Two arms travel along a slot in the side of a 696 mm long drive chamber. This part keeps paper dust out of the slot wherever no arm stands.

- It hangs from the flat underside of a deck, located by a rib 1 mm deep, with a radius of 0.4 at its root. Sizes count outward from the rib's face and down from the deck.
- The chamber's front cover begins 10 out and 10 down; its top falls by 0.8 over the next 17.5.
- The arms are 50 long and 6 thick, with their tops 3 down. Their ends are bevelled at 45 degrees, 4.5 deep, where they meet this part.
- The arms move at 50 mm/s over 250 mm, driven by a small motor that pulls 30 N at the belt, so drag must stay low.
- Shielding is enough; no water seal is asked for.
- 240 a year.

The gap has the same shape along the whole beam, so the answer is one soft profile: EPDM, extruded and cut to 696 mm.

A flat foot about 5 mm wide is laid against the rib and glued under the deck. From it a flap 1 mm thick hangs down and outward, at about 37 degrees from the vertical. Its tip lands 12.5 mm out, on the front cover's top, with 0.2 mm of press, which closes the gap. The drag comes from the arms: each bends 50 mm of flap flat, through 53 degrees (0.93 rad) within about 7 mm. With 5 N/mm² for EPDM that takes 2 × 5 × (50 × 1³ / 12) × 0.93 / 7² = 0.8 N. Even at a friction of 1, both arms together drag by only about 1.6 N of the motor's 30 N.

Because the flap already leans outward, an arm's bevel lifts it the way it wants to go. At 1 mm it fits in the 3 mm between arm and deck. The tip is rounded, so it slides on the cover and on the arms without a sharp edge to catch.

CAD program (build123d, mm):

```python
"""Slot lip. Shuts the carriage slot: it hangs from the deck, lies on the front cover, and rides over each arm

The part's x = 0 lies 6 outward from the rib's face, and outward is -x; z = 0 is the deck's underside.
DECK_Z, LIP_X, LIP_TIP_X and the front cover's places count from the beam's lower edge opposite the slot.
"""

from build123d import *

BEAM_L = 696
DECK_Z = 62
LIP_X, LIP_TIP_X, LIP_T, LIP_FOOT, LIP_PRESS = -52.5, -59, 1, 6, 0.2
DIE_R = 0.4
FRONT_X = -74
FRONT_Z1 = 52
FRONT_EDGE_X, FRONT_FALL = -56.5, 0.8  # its top falls outward


def span(u0, u1, v0, v1, radius=0, mode=Mode.ADD):
    """A rectangle between its four sides."""
    with Locations(((u0 + u1) / 2, (v0 + v1) / 2)):
        if radius:
            RectangleRounded(abs(u1 - u0), abs(v1 - v0), radius, mode=mode)
        else:
            Rectangle(abs(u1 - u0), abs(v1 - v0), mode=mode)


def front_top(x):
    return FRONT_Z1 - FRONT_FALL * (FRONT_EDGE_X - x) / (FRONT_EDGE_X - FRONT_X)


def slot_lip_section():
    root, tip = Vector(LIP_T / 2, -LIP_T / 2), Vector(LIP_TIP_X - LIP_X, front_top(LIP_TIP_X) + LIP_T / 2 - LIP_PRESS - DECK_Z)
    with BuildSketch() as section:
        span(root.X, LIP_FOOT - DIE_R, -LIP_T, 0)
        SlotCenterPoint((root + tip) / 2, tip, LIP_T)
    return section.sketch


with BuildPart() as lip:
    extrude(Plane.XZ * slot_lip_section(), amount=-BEAM_L)

result = lip.part
```
